The polyethylene tank of a spraying drone comes out of its mould with a plain 100 mm hole in a flat, 120 mm wide, and needs a threaded neck there for filling from a can. The cap has a trapezoidal thread for crests of 109 mm at 5 mm pitch, a 105 mm bore between its threads and a skirt 20 mm deep, and when tight its sealing face stands 22.8 mm above the flat with 2.8 mm for a soft gasket. The opening should be at least 80 mm, the joint must stay tight against pesticides and sloshing, and 3,000 are needed each year.

A permanent, tight joint to polyethylene means a weld, so the neck is HDPE too. It is round, so it can be spun on the tank until the faces melt together. A spigot 3 mm long centres it in the 100 mm hole, and a flange 113.8 mm across gives the weld its width while staying on the flat.

The neck is 20 mm high, which leaves the gasket its 2.8 mm under the cap. The flange is 2.2 mm thick, so the cap's skirt clears it by 0.6 mm and tightens on the gasket alone.

Outside, the neck is 103.8 mm across with two turns of thread, enough for a cap tightened by hand. The mouth is 95 mm, so the rim is 4.4 mm wide for the gasket. One degree of draft opens the bore toward the tank and lets the core out.

The model, in CadQuery:

```python
"""Filler neck."""

import math
import cadquery as cq

DRAFT = 1
FLANK = 15
BACKLASH = 0.4
TANK_WALL = 3
FILLER_H = 20
FILLER_MOUTH = 95
FILLER_HOLE = 100
NECK_FLANGE, NECK_FLANGE_T = 5, 2.2
SPONGE_GAP = 2.8


def tan(degrees):
    return math.tan(math.radians(degrees))


def drafted(radius, depth, draft):
    """The radius at the mouth of a moulded bore."""
    return radius + depth * tan(draft)


class CapThread:
    """d: over the neck's crests; overlap and play are radial; start: where the neck's ridge begins in a tight cap."""

    def __init__(self, d, pitch, overlap, play, start, turns=2):
        self.d = d
        self.pitch = pitch
        self.overlap = overlap
        self.play = play
        self.start = start
        self.turns = turns

    @property
    def minor(self):
        return self.d / 2 - self.overlap

    @property
    def neck(self):
        return self.minor - self.play

    def ridge(self, radius):
        """A point on the ridge's flank, as (radius, half width)."""
        return radius, (self.pitch - BACKLASH) / 4 + ((self.d - self.overlap) / 2 - radius) * tan(FLANK)


FILLER_THREAD = CapThread(109, 5, 2, 0.6, -18)


def helical_bead(profile, pitch, start, turns):
    """A right-hand thread from (radius, half width) pairs that end at its crest; it starts over the x axis."""
    *flank, (crest, half) = profile
    path = cq.Wire.makeHelix(pitch, pitch, crest)
    turn = (
        cq.Workplane("XZ")
        .polyline([(r, -w) for r, w in flank] + [(crest + 0.03, -half), (crest - 0.03, half)] + flank[::-1])
        .close()
        .sweep(cq.Workplane(obj=path), isFrenet=True)
    )
    bead = cq.Workplane()
    for k in range(turns):
        bead = bead.add(turn.translate((0, 0, start + k * pitch)))
    return bead


def neck_thread(thread, cap):
    """cap: the height of the cap when it is tight."""
    return helical_bead(
        [thread.ridge(thread.neck - 0.2), thread.ridge(thread.d / 2)], thread.pitch, cap + thread.start, thread.turns
    )


thread = FILLER_THREAD
hole = FILLER_HOLE
mouth = FILLER_MOUTH
height = FILLER_H
gap = SPONGE_GAP

rim, spigot = thread.neck + NECK_FLANGE, hole / 2 - 0.1
neck = (
    cq.Workplane("XZ")
    .polyline([
        (drafted(mouth / 2, height + TANK_WALL, DRAFT), -TANK_WALL), (spigot - 0.1, -TANK_WALL), (spigot, 0), (rim, 0), (rim, NECK_FLANGE_T - 0.6),
        (thread.neck, NECK_FLANGE_T), (thread.neck, height), (mouth / 2, height),
    ])
    .close()
    .revolve(360, (0, 0, 0), (0, 1, 0))
    .union(neck_thread(thread, height + gap))
)

result = neck
```
